The washable mop pads of a floor robot need a layer that joins the pile cloth to the spinning disc, 200,000 a year. The pile is 145 mm across with a 28 mm hole; the disc carries hook tape of 114 mm with the same hole, and round it a soft rubber rim out to 132 mm. Tape and pile leave 1 mm between them. Water drips through windows in the disc, under which the tape is cut open too, and must get through to the pile, the drive can twist the pad with 0.6 N m, and owners will peel it off and machine-wash it many times.

Loop cloth grips the hooks over the whole face of the tape, resists the twist in shear and still peels off from one edge. It also lets water through everywhere, so it needs no holes to match the disc's windows and can go on in any position.

The ring is 132 mm outside, as wide as the soft rim. That supports the pile as far as the disc reaches and leaves the outer 6.5 mm of pile free to bend along a skirting board. The 28 mm hole matches the pile's, so both edges can be sewn through together; stitching stands up to washing better than glue.

At 1 mm it fills the space between tape and pile. A steel-rule die cuts it from the roll, and since it is a plain ring it has no left or right.

The part in build123d (millimetres):

```python
"""Pad backing. Loop cloth, sewn to the pile round both edges. It peels off the disc's hook tape for washing."""

from build123d import *

RIM_R = 66.0
BACKING = 1.0
PAD_HOLE = 28.0


def poly(*corners):
    """A polygon; a corner (x, y, r) is rounded."""
    turn = sum(a[0] * b[1] - a[1] * b[0] for a, b in zip(corners, corners[1:] + corners[:1]))
    with BuildSketch() as s:
        Polygon(*[c[:2] for c in (corners if turn > 0 else corners[::-1])], align=None)
        for c in corners:
            if len(c) > 2:
                fillet(s.vertices().sort_by_distance((c[0], c[1], 0))[0], c[2])
    return s.sketch


def turned(*corners, at=(0, 0), mode=Mode.ADD):
    """A half section (r, z) revolved about z."""
    add(Solid.revolve(poly(*corners).face().moved(Plane.XZ.location), 360, Axis.Z).moved(Pos(*at[:2])), mode=mode)


inner = PAD_HOLE
outer = 2 * RIM_R
high = BACKING

with BuildPart() as p:
    turned((inner / 2, 0), (outer / 2, 0), (outer / 2, high), (inner / 2, high))

result = p.part
```
